In the rear wall of a robot's column is a recess where cables are joined and a spare coil is stored. The box lines it, so that the cables do not rub on the casting. It stays open to the rear; the joints have their own sealed enclosure.

Datum: the recess's lower left corner seen from behind, x right, y up.
- Recess corners (0, 0), (332, 0), (260, 313), (−20, 263), radius 16, at least 130 deep, flat floor
- M6 threads in the floor at (32, 30), (297, 30), (237, 275), (17, 235)
- Terminal enclosure, about 1 kg, on M6 threads at (48, 62) and (48, 208)
- Earth lug on an M6 thread at (107, 37)
- Cable ways, 50 bore with grommets, at (197, 60), (252, 105), (197, 235)

The column turns at 110°/s. 150 a year.

The lining carries almost nothing: the enclosure's screws go through it into the casting. So 2 mm DC01 sheet is enough, laser-cut, folded and powder-coated against damp.

It is a four-sided tray, 120 deep, which keeps its edge inside the recess. Its outline is 5 mm smaller than the recess all round, to take up the scatter of a cast wall.

No two sides are parallel, and the flanges are tall, so the last folds could trap the punch. Two opposite sides therefore stop 32 mm short of the base's corners at each end and leave the corners open. Nothing needs to be tight here, so the corners stay unwelded.

All screw holes are 6.6 for M6. The three cable ways are plain 50 mm holes, whose grommets cover the cut edge. The earth lug's place is masked on both faces before coating, and the casting must be bare there too: the column's earth passes through the sheet, and should not rest on the screw's thread alone.

CAD program (FreeCAD, mm):

```python
"""Column box, seen from behind: x right, y up, z out of the recess from its floor. The recess's lower left corner is at (-212, 455)."""

import math
import FreeCAD as App
import Part
from FreeCAD import Vector


def polar(r, angle, x=0, y=0):
    return x + r * math.cos(math.radians(angle)), y + r * math.sin(math.radians(angle))


CLEARANCE = {3: 3.4, 4: 4.5, 5: 5.5, 6: 6.6, 8: 9, 10: 11, 12: 13.5, 16: 17.5, 20: 22, 24: 25}
COLUMN_EARTH = (-105, 492)
BOX_SHEET = 2
WINDOW = [(-212, 455), (120, 455), (48, 768), (-232, 718)]  # as seen from behind
WINDOW_BOLTS = [(-180, 485), (85, 485), (25, 730), (-195, 690)]
WINDOW_PORTS, PORT_D = [(-15, 515), (40, 560), (-15, 690)], 50
TERMINAL_AT = (-164, 590)
TERMINAL_FIXING = 146
TERMINAL_BOLTS = [(TERMINAL_AT[0], TERMINAL_AT[1] + i * TERMINAL_FIXING / 2) for i in (-1, 1)]


def inset(points, by):
    """A convex anticlockwise outline with each side moved inward."""
    points = [Vector(*p) for p in points]
    ways = [(b - a).normalize() for a, b in zip(points, points[1:] + points[:1])]
    normals = [Vector(-w.y, w.x, 0) for w in ways]
    return [p + (m + n) * (by / (1 + m.dot(n))) for p, m, n in zip(points, normals[-1:] + normals, normals)]


def pierce(shape, points, d, depth):
    return shape.cut([Part.makeCylinder(d / 2, depth, Vector(x, y, 0)) for x, y in points])


def flange(corners, side, length, t, relief):
    """A square flange up from one side of a flat, bent on one thickness."""
    a, b = corners[side], corners[(side + 1) % len(corners)]
    along = (b - a).normalize()
    outward = Vector(along.y, -along.x, 0)
    start = a + along * (relief + t)
    span = (b - a).length if False else a.distanceToPoint(b) - 2 * relief

    def at(x, z):
        return start + outward * x + Vector(0, 0, z)

    r = t
    centre = t + r
    inner, outer = [[at(*polar(radius, angle, 0, centre)) for angle in (-90, -45, 0)] for radius in (r, r + t)]
    leg = [inner[2], at(r, centre + length), at(r + t, centre + length), outer[2]]
    edges = [Part.Arc(*inner).toShape()]
    edges += [Part.makeLine(p, q) for p, q in zip(leg, leg[1:])]
    edges += [Part.Arc(*outer[::-1]).toShape(), Part.makeLine(outer[0], inner[0])]
    return Part.Face(Part.Wire(edges)).extrude(along * (span - 2 * t))


def tray(corners, sheet, depth, relief=0):
    corners = inset(corners, 2 * sheet)
    flat = Part.Face(Part.makePolygon(corners + corners[:1])).extrude(Vector(0, 0, sheet))
    flanges = [flange(corners, side, depth - 2 * sheet, sheet, relief * (side % 2)) for side in (0, 2, 1, 3)]
    return flat.fuse(flanges).removeSplitter()


box = tray(inset(WINDOW, 5), BOX_SHEET, 120, 30)  # open corners clear the punch
box = pierce(box, WINDOW_BOLTS + TERMINAL_BOLTS + [COLUMN_EARTH], CLEARANCE[6], BOX_SHEET)
box = pierce(box, WINDOW_PORTS, PORT_D, BOX_SHEET)

result = box
Part.show(result)
```
